The footboard's frame is a U of 20 x 20 x 2 mm steel tube, open towards the ankle hinge, and it needs a member across the open end. The U's legs are 376 mm apart inside. The member's middle is 84 mm from the hinge axis, and the cushion's board must lie flat on it and on the U. Four 6 mm ribs run from the hinge to the toe and are cut to fit round your part from below; the two inner ones are 204 mm apart. Two tabs for the cushion's bolts are welded to its toe side. Nobody should stand here, but somebody of 135 kg will, perhaps on one heel in the middle. One per chair, 300 a year.

The same 20 x 20 x 2 mm S355 tube as the U puts the top faces level, so the board lies flat without packing, and the shop stocks one size.

The worst case is the whole 1,350 N in the middle between the inner ribs: 1,350 × 0.204 / 4 = 69 N m, or about 95 MPa in this tube. That leaves plenty in hand, so nothing heavier is needed.

The tie is 376 mm long, sawn square at both ends to butt against the U's legs. It has no holes: the ribs fit round it and the tabs are welded on, so its section stays whole. Welding closes the ends, and it is powder-coated with the rest of the frame.

The model, in OpenSCAD:

```openscad
// Foot tie.

$fn = 96;

LIGHT = [20, 20, 2, 3];  // wide, high, wall, r
FOOT_Y = 198;

FOOT_TIE_HALF = FOOT_Y - LIGHT[0] / 2;

wide = LIGHT[0];
high = LIGHT[1];
wall = LIGHT[2];
r = LIGHT[3];
half = FOOT_TIE_HALF;

module rounded_rect(size, r) {
    offset(r = r)
        square([size[0] - 2 * r, size[1] - 2 * r], center = true);
}

module outer() {
    rounded_rect([wide, high], r);
}

module bore() {
    rounded_rect([wide - 2 * wall, high - 2 * wall], r - wall);
}

rotate([90, 0, 0])
    linear_extrude(height = 2 * half, center = true)
        difference() {
            outer();
            bore();
        }
```
